- Watertight housing over a pool cleaner's gear motor and circuit board, inside a shaded, flooded body. Datum: inner face of the flat cover, on the output shaft; z into the case, y up.
- Cover: 101 wide, y -31.5 to 106.5. 3.5 mm screws at x ±46, y -10, 37.5, 85, and at x 0, y -27 and 102. Centring lip 75.5 × 112.5, 2 high.
- Gear motor on y 10: gearbox 48 across to z 44, motor 42 across to z 98, tags to z 103. It loses 16 W; a 3 mm gap pad covers z 51 to 97.
- Board 70 × 52 at y 64, z 9 to 10.6, with wiring loops behind.
- Two M17 panel connectors on the inner end at x ±20, y 76, each with a flat 7.8 below its middle; nuts 21 across, tightened from inside.
- The pump's screen begins at z 112.
- 3 m of water, up to 30 °C. 20,000 a year.

The case is out of the sun, so ABS will do, moulded in one piece and parted at the flange.

A box deep enough for the motor would be mostly air, which adds lift and insulates. I make the box 48 mm deep for gearbox, board and wires, and let a close barrel run on to z 104 for the motor alone. It ends at 106.5, short of the screen. Its bore leaves 2.9 mm round the motor, narrowing to 2.4, so the 3 mm pad is squeezed as the case goes on. Pad and wall pass about 0.4 W/K, so 16 W warm the motor by 40 K.

The seal is an O-ring of 2 mm cord in a groove 1.6 deep and 2.7 wide, which squeezes it by a fifth. The groove lies inside the eight screws, so no screw hole leads into the dry room. The connectors' holes have flats, and stand about 17 mm from the walls, so a socket spanner fits over the nuts.

CAD program (build123d, mm):

```python
"""Drive case."""

import math
from build123d import *

DRAFT = 0.6  # barrel and screw bosses
WALL_DRAFT = 1.0  # box, flange and connector holes
WALL = 2.5  # barrel
ROOT, SHELL_ROOT = 1.2, 1.5  # radii of the box's root on the flange, and of the barrel's root and the inner ends of both rooms
PILOT = 2.7
BOSS = 8
SOCKET_D = 17
SOCKET_FLAT = 7.8
O_GROOVE_W = 2.7
O_GROOVE_H = 1.6
CASE_WALL = 3
CASE_HALF, CASE_LOW, CASE_HIGH, CASE_CORNER, CASE_DEPTH, CASE_RIM = 38, -19, 94, 10, 48, 12.5
BARREL_R, BARREL_DEPTH, GEARBOX_UP = 23.9, 104, 10
CASE_SCREWS = [(s * 46, y) for s in (-1, 1) for y in (-10, 37.5, 85)] + [(0, CASE_LOW - 8), (0, CASE_HIGH + 8)]
PLUG_AT = (-20, 76)
INLET_AT = (20, 76)
CASE_RING = 2.8  # from the case's inside to the middle of its O-ring


def slope(degrees):
    return math.tan(math.radians(degrees))


def up(z):
    return Plane.XY.offset(z)


def down(z):
    return Plane((0, 0, z), x_dir=(-1, 0, 0), z_dir=(0, 0, -1))


def post(d, z0, z1, draft=DRAFT):
    """A round feature that is d across at z0 and narrows toward z1; a negative draft widens it."""
    h, plane = abs(z1 - z0), up(z0) if z1 > z0 else down(z0)
    return Solid.make_cone(d / 2, d / 2 - h * slope(draft), h, plane) if draft else Solid.make_cylinder(d / 2, h, plane)


def pilot(z0, z1):
    """The cored hole of a thread-forming screw, from its mouth at z0."""
    return post(PILOT + 0.2, z0, z1, 0.7)


def flatted(d, *flats):
    """A circle with a flat at each given y."""
    with BuildSketch() as section:
        Circle(d / 2)
        with Locations(*[(0, y + math.copysign(d / 2, y)) for y in flats]):
            Rectangle(d, d, mode=Mode.SUBTRACT)
    return section.sketch


def socket_hole(z0, z1):
    """The hole of a panel connector, with its flat; it narrows from z1 down to z0."""
    with BuildPart() as hole:
        extrude(up(z1) * flatted(SOCKET_D + 0.3, -SOCKET_FLAT - 0.15), z1 - z0, dir=(0, 0, -1), taper=WALL_DRAFT)
    return hole.part


def case_outline(grow):
    with BuildSketch() as outline:
        with Locations((0, (CASE_LOW + CASE_HIGH) / 2)):
            RectangleRounded(2 * (CASE_HALF + grow), CASE_HIGH - CASE_LOW + 2 * grow, CASE_CORNER + grow)
    return outline.sketch


def case_flange():
    with BuildSketch() as flange:
        with Locations((0, (CASE_LOW + CASE_HIGH) / 2)):
            RectangleRounded(2 * (CASE_HALF + CASE_RIM), CASE_HIGH - CASE_LOW + 2 * CASE_RIM, 8)
    return flange.sketch


with BuildPart() as barrel:  # the motor's room
    add(post(2 * BARREL_R, CASE_DEPTH, BARREL_DEPTH))
    fillet(barrel.edges().group_by(Axis.Z)[-1], SHELL_ROOT)
with BuildPart() as case:
    extrude(case_outline(CASE_WALL), CASE_DEPTH + CASE_WALL, taper=WALL_DRAFT)
    fillet(case.edges().group_by(Axis.Z)[-1], 4)
    extrude(case_flange(), 4, taper=WALL_DRAFT)
    with Locations((0, GEARBOX_UP)):
        add(post(2 * (BARREL_R + WALL), CASE_DEPTH, BARREL_DEPTH + WALL))
    fillet(case.edges().group_by(Axis.Z)[-1], 4)
    for level, radius in ((1, ROOT), (2, SHELL_ROOT)):  # the box's root, which stays clear of the screws' bosses, and the barrel's
        fillet(case.faces().filter_by(Plane.XY).sort_by(Axis.Z)[level].inner_wires()[0].edges(), radius)
    with Locations(*CASE_SCREWS):
        add(post(BOSS - 0.5, 4, 11))
        add(pilot(0, 11), mode=Mode.SUBTRACT)
    with BuildPart(mode=Mode.SUBTRACT) as room:
        extrude(case_outline(0), CASE_DEPTH, taper=WALL_DRAFT)
        fillet(room.edges().group_by(Axis.Z)[-1], SHELL_ROOT)
    with Locations((0, GEARBOX_UP)):
        add([barrel.part, post(2 * BARREL_R + 2, CASE_DEPTH, CASE_DEPTH + 2, 30)], mode=Mode.SUBTRACT)
    with BuildSketch():  # O-ring groove
        add(case_outline(CASE_RING + O_GROOVE_W / 2))
        add(case_outline(CASE_RING - O_GROOVE_W / 2), mode=Mode.SUBTRACT)
    extrude(amount=O_GROOVE_H, mode=Mode.SUBTRACT)
    with Locations(PLUG_AT, INLET_AT):
        add(socket_hole(CASE_DEPTH, CASE_DEPTH + CASE_WALL), mode=Mode.SUBTRACT)

result = case.part
```
